This cover holds the upper bearing of an upright worm in a bicycle drive (300 a year), keeps its grease in and keeps rain on the deck from a circuit board ahead. With the worm's axis and the deck's top as zero: worm 21 mm across, up to 24.5 mm, its upper edge chamfered by 1.5 mm; bearing 11 mm outside, at 25.5 to 30.5 mm, loaded with 60 N sideways, 90 N up; 20 mm gears up to 9.5 mm, on the axis and 11.6 mm left, 13.8 mm ahead; a toothed segment 8 mm thick of radius 34.5 mm, centred 42 mm behind and 19 mm up; a ceiling at 26.6 mm with a 19.4 mm well round the axis; a knob from 32.6 mm; side plates 28 mm left and right. The deck reaches from 26 mm ahead of the axis to 9.5 mm behind it. It has M3 threads 15.5 mm to each side and at 6.5 mm right, 17 mm ahead, and 2.5 mm dowels at 12.5 mm right, 10 mm ahead and 25 mm left, 17 mm ahead.

The shape joins two round pockets, a neck and a slotted side, which nylon powder prints in one piece without a mould. Only the fits are machined: the bearing's seat is reamed to 10.98 mm and the dowel holes to 2.52 mm in one jig, so the bearing stands over the worm's lower seat.

The hood is 26 mm across and clears the worm by 0.6 mm at the side and 0.5 mm above. It ends 0.3 mm under the ceiling, and only a 16 mm neck with the bearing rises into the well. A 9.2 mm wide window lets the segment in and is open down to the deck's level. It has no seal, and when the drive is swung right out the segment leaves the lowest 15 mm of it open. So the grease must be a stiff one (NLGI 2), which stays where it is packed.

A 1 mm step above the bearing takes its 90 N. The 60 N acts 28 mm above the deck and tips the hood by 1.7 N m. Two posts, 20 mm high, take long screws close to the worm, and the 3 mm foot spreads the load forward. The third hole holds the foot down near its front edge. There a rib stands 4.3 mm above the deck and turns water aside.

CAD program (CadQuery, mm):

```python
"""Worm housing. The worm's axis is at x = 0, y = 47, and the deck's top at z = 52; x runs to the right, y to the rear."""

import math
import cadquery as cq

SIDES = (-1, 1)
LEAD_IN = 0.4
TIGHT = 0.02
SLIP = 0.02  # how far a dowel's sliding seat is over size


def polar(centre, radius, angle):
    """The point at that radius and angle from a centre, in the centre's plane."""
    return centre[0] + radius * math.cos(math.radians(angle)), centre[1] + radius * math.sin(math.radians(angle))


PIVOT = (89, 71)  # centre of the toothed segment (the sector), as (y, z)
CLEAR_M3 = 3.4
SHELL_PLAY = 0.3
PLATE_X = 28
DECK_Z = (42, 52)
DOWEL = (2.5, 8)
WORM_MODULE, SECTOR_TEETH, WORM_PITCH_D, WORM_Z, SECTOR_T = 1.5, 44, 18, (61.5, 76.5), 8
WORM = (0, PIVOT[0] - (WORM_MODULE * SECTOR_TEETH + WORM_PITCH_D) / 2)
GEAR_MODULE = 1
GEAR_TEETH = 18
GEAR_WAY = 230
GEARMOTOR = polar(WORM, GEAR_MODULE * GEAR_TEETH, GEAR_WAY)
B685 = (5, 11, 5)
NECK_BEARING_Z = 77.5
KNOB_Z = (84.6, 97.5)
HOOD_R, NECK_R, HOOD_SEAT_Z, HOOD_FOOT_T = 13, 8, 72, 3
HOOD_SCREWS, HOOD_FOOT_SCREW, HOOD_DOWELS = [(s * 15.5, WORM[1]) for s in SIDES], (6.5, 30), [(12.5, 37), (-25, 30)]
DAM_Y, DAM_H = (23, 24.5), 4.3  # turns rain on the deck aside, short of the control board


def level(z):
    return cq.Workplane("XY", origin=(0, 0, z))


def spun(points):
    """A body of revolution about z from its (radius, z) outline."""
    return cq.Workplane("XZ").polyline(points).close().revolve(360, (0, 0, 0), (0, 1, 0))


SECTOR_TIP_R = WORM_MODULE * (SECTOR_TEETH / 2 + 1)
WORM_D = WORM_PITCH_D + 2 * WORM_MODULE
GEAR_D = GEAR_MODULE * (GEAR_TEETH + 2)
NYLON_SEAT_D = B685[1] - TIGHT

floor, gears_top, seat, reach, window = DECK_Z[1], WORM_Z[0] + 0.5, NYLON_SEAT_D / 2, PLATE_X - SHELL_PLAY, SECTOR_T / 2 + 0.6

foot = (
    level(floor)
    .polyline([(-reach, DAM_Y[0]), (19, DAM_Y[0]), (19, 51), (-19, 51), (-reach, 40)])
    .close()
    .extrude(HOOD_FOOT_T)
    .edges("|Z")
    .fillet(2)
)
dam = cq.Workplane("XY", origin=(-reach, DAM_Y[0], floor)).box(2 * reach, DAM_Y[1] - DAM_Y[0], DAM_H, centered=False)

hood = (
    spun([(0, floor), (HOOD_R, floor), (HOOD_R, WORM_Z[1] + 0.8), (HOOD_R - 1, WORM_Z[1] + 1.8), (NECK_R, WORM_Z[1] + 1.8),
          (NECK_R, KNOB_Z[0] - 0.6), (0, KNOB_Z[0] - 0.6)])
    .translate((*WORM, 0))
    .union(level(floor).pushPoints([GEARMOTOR]).circle(GEAR_D / 2 + 2).extrude(gears_top + 1.5 - floor))
    .union(foot)
    .union(dam)
    .union(level(floor).pushPoints(HOOD_SCREWS).circle(6.8 / 2).extrude(HOOD_SEAT_Z - floor))
)

worm_room = spun([
    (0, floor), (WORM_D / 2 + 0.6, floor), (WORM_D / 2 + 0.6, WORM_Z[1] - 0.7), (WORM_D / 2 - 0.6, WORM_Z[1] + 0.5), (seat + LEAD_IN, WORM_Z[1] + 0.5),
    (seat, NECK_BEARING_Z), (seat, NECK_BEARING_Z + B685[2]), (4.5, NECK_BEARING_Z + B685[2]), (4.5, KNOB_Z[0]), (0, KNOB_Z[0]),
]).translate((*WORM, 0))
sector_room = cq.Workplane("YZ", origin=(-window, 0, 0)).pushPoints([PIVOT]).circle(SECTOR_TIP_R + 0.7).extrude(2 * window)
sector_window = cq.Workplane("XY", origin=(-window, WORM[1], floor)).box(2 * window, PIVOT[0] - WORM[1], gears_top - floor, centered=False)

hood = (
    hood
    .cut(level(floor).pushPoints([GEARMOTOR]).circle(GEAR_D / 2 + 0.6).extrude(gears_top - floor))
    .cut(worm_room)
    .cut(sector_room)
    .cut(sector_window)  # the sector's window is open down to the deck's level
    .cut(level(floor).pushPoints([*HOOD_SCREWS, HOOD_FOOT_SCREW]).circle(CLEAR_M3 / 2).extrude(HOOD_SEAT_Z - floor))
    .cut(level(HOOD_SEAT_Z).pushPoints(HOOD_SCREWS).circle(6 / 2).extrude(8))
)

# dowel seats, with a lead-in chamfer at the deck
dowel_r = (DOWEL[0] + SLIP) / 2
dowel_seat = spun([(0, 0), (dowel_r + LEAD_IN, 0), (dowel_r, LEAD_IN), (dowel_r, HOOD_FOOT_T), (0, HOOD_FOOT_T)])
for x, y in HOOD_DOWELS:
    hood = hood.cut(dowel_seat.translate((x, y, floor)))

result = hood
```
